- Job: the floor of a racing quadcopter frame, under the four arm roots.
- Datum: frame centre, x right, y forward.
- M3 screws come up from below at (±20.5, ±20) and (±15.25, ±15.25). The arms leave through the first four points at 54 degrees from the x axis.
- Two upright camera plates, 1.5 mm thick, stand on the nose. Their feet are 4.8 mm long and 2 mm deep, centred at (±15.1, 29.0) and turned 2 degrees inward toward the front.
- Each camera plate must stand unaided until the roof goes on. Its centre of mass is about 18.5 mm up.
- A 180 g battery hangs below on a 20 mm strap, in turns of up to 10 g.
- Needed: 2,000 a year, first as cheap bench sets that don't fly, later as flying frames from the same drawing.

This is a flat part with holes and slots, so it is routed from 2 mm sheet without tooling. Phenolic laminate keeps the bench set cheap. For flight the same program cuts carbon-epoxy.

The outline follows the arms. Between the lobes the waist narrows to about 29.5 mm, so the battery strap wraps round it and can't slide fore or aft.

The camera plates' slots decide the small cutter, 1 mm. They have 0.05 mm of play and a 0.3 mm lead-in, which leaves 1.7 mm of straight wall. A plate can lean 0.05 / 1.7, or 1.7 degrees. It would tip at 0.75 / 18.5, or 2.3 degrees, so it stands by itself. That margin is gone at about 0.07 mm of play, and sheet varies by more, so `THIN_T` and `CENTRE_T` are set to the thicknesses measured for each batch before the plate is cut. The lead-ins are on the opposite face from those of the screw holes, so the plate is turned over once. Windows in nose and tail and a 6 mm centre hole save weight.

The model, in build123d:

```python
"""Bottom plate. Lies under the arms: the nose carries the camera plates, and the battery hangs below.

Drawn upside down: the face at z = 0 lies against the arms, and the screws enter from the other face.
"""

import math
from build123d import *

WHEELBASE = 220
MOTOR_ANGLE = 38.3  # of the motor diagonals, from the fore-aft line
POST_X, POST_Y = 20.5, 20  # upright standoffs
STACK_PITCH = 30.5  # standard pattern of 36 mm flight controllers and speed controllers
BOLT_HOLE = 3.2  # M3 clearance
LEAD_IN = 0.3  # on tabs, tab slots, bolt holes and thread mouths
CENTRE_HOLE = 6  # lightening hole through both centre plates and the arm roots
CENTRE_T = 2  # bottom plate and clamp plate
THIN_T = 1.5  # deck, camera plates, cheeks, bracket plate
MOTOR_X = WHEELBASE / 2 * math.sin(math.radians(MOTOR_ANGLE))
MOTOR_Y = WHEELBASE / 2 * math.cos(math.radians(MOTOR_ANGLE))
ARM_HEADING = math.degrees(math.atan2(MOTOR_Y - POST_Y, MOTOR_X - POST_X))  # from the standoff to the motor
ARM_W = 10
WAIST_R = 11
BOTTOM_LOBE = [(27.5, 21.5, 4), (24, 28, 4)]  # under the arm
NOSE = [(18.5, 27.5, 3), (17, 35, 5), (9.5, 37, 10), (0, 34.5, 24)]
TAIL = [(0, -35, 30), (8.5, -36, 3), (18, -25.5, 3)]
NOSE_WINDOW = [(4.5, 15.5, 1.5), (11, 18.5, 1.5), (11, 31.5, 2), (4.5, 30, 2)]
NOSE_SLOT_Y, NOSE_SLOT_L, NOSE_SLOT_W = 24.5, 10, 3
TAIL_WINDOW = [(2.5, -14.5, 1.5), (11.5, -18.5, 2), (11.5, -25, 2), (2.5, -34, 2.5)]
CAMERA_W = 28  # standard 28 x 28 flight camera
CAMERA_SLOT_Y = 27.8
CAMERA_TOE = 2  # the plates close toward the nose
CAMERA_FRONT_LOW, CAMERA_FRONT_TOP = 7.5, 9.5
CAMERA_FOOT_X, CAMERA_FOOT_L, CAMERA_FOOT_PLAY = 1.2, 4.8, 0.05  # the lower tab
CAMERA_GUARD = [(CAMERA_FRONT_LOW, 11, 4), (11, 16.5, 3), (CAMERA_FRONT_TOP, 21, 6)]  # bulge of the front edge
CAMERA_SLOT_X = CAMERA_W / 2 + THIN_T / 2 + CAMERA_GUARD[1][0] * math.sin(math.radians(CAMERA_TOE))


def mirrored(side):
    """The corners of the other side, in the order that closes the outline."""
    return [(-x, y, r) for x, y, r in reversed(side) if x]


def flipped(side):
    """The same corners mirrored fore and aft."""
    return [(x, -y, r) for x, y, r in reversed(side) if y]


def outline(corners):
    """A face within straight edges and rounded corners."""
    with BuildSketch(mode=Mode.PRIVATE) as sketch:
        with BuildLine():
            FilletPolyline([c[:2] for c in corners], radius=[c[2] for c in corners], close=True)
        make_face()
    return sketch.sketch


def four(x, y):
    """Front right, front left, rear left, rear right."""
    return [(x, y), (-x, y), (-x, -y), (x, -y)]


def at_level(z, points):
    return [(x, y, z) for x, y in points]


def arm_edge_x(y, side):
    """Where the front right arm's outer (1) or inner (-1) edge crosses y."""
    heading = math.radians(ARM_HEADING)
    return POST_X + (y - POST_Y) / math.tan(heading) + side * ARM_W / 2 / math.sin(heading)


POSTS = four(POST_X, POST_Y)
STUDS = four(STACK_PITCH / 2, STACK_PITCH / 2)
WAIST = (arm_edge_x(0, 1), 0, WAIST_R)
CAMERA_SLOTS = [Location((s * CAMERA_SLOT_X, CAMERA_SLOT_Y), 90 + s * CAMERA_TOE) for s in (1, -1)]
FOOT_SLOTS = [slot * Pos(X=CAMERA_FOOT_X) for slot in CAMERA_SLOTS]


def corner_reach(play):
    """How far the square edge of a thin sheet goes into the round end of a slot that is wider by that play."""
    return math.sqrt((THIN_T + play) ** 2 - THIN_T**2) / 2


def tab_slot(length, play):
    """A round-ended slot in which a square tab has that play, along and across."""
    with BuildSketch(mode=Mode.PRIVATE) as slot:
        SlotCenterToCenter(length + play - 2 * corner_reach(play), THIN_T + play)
    return slot.sketch


def mouths(part, z, points):
    """The edges round the openings at these points, in the face at that height."""
    rims = min(part.faces().filter_by(Plane.XY), key=lambda face: abs(face.center().Z - z)).inner_wires()
    return [edge for point in points for edge in min(rims, key=lambda rim: (rim.bounding_box().center() - Vector(point)).length).edges()]


side = TAIL + flipped(BOTTOM_LOBE) + [WAIST] + BOTTOM_LOBE + NOSE
with BuildPart() as plate:
    with BuildSketch():
        add(outline(side + mirrored(side)))
        for window in (NOSE_WINDOW, TAIL_WINDOW):
            add([outline(window), outline(mirrored(window))], mode=Mode.SUBTRACT)
        with Locations((0, NOSE_SLOT_Y)):
            SlotOverall(NOSE_SLOT_L, NOSE_SLOT_W, rotation=90, mode=Mode.SUBTRACT)
        slot = tab_slot(CAMERA_FOOT_L, CAMERA_FOOT_PLAY)
        with Locations(*FOOT_SLOTS):
            add(slot, mode=Mode.SUBTRACT)
    extrude(amount=CENTRE_T)
    chamfer(mouths(plate, 0, [place.position for place in FOOT_SLOTS]), LEAD_IN)
    Hole(CENTRE_HOLE / 2)
    with Locations(*at_level(CENTRE_T, POSTS + STUDS)):
        CounterSinkHole(BOLT_HOLE / 2, BOLT_HOLE / 2 + LEAD_IN, counter_sink_angle=90)

result = plate.part
```
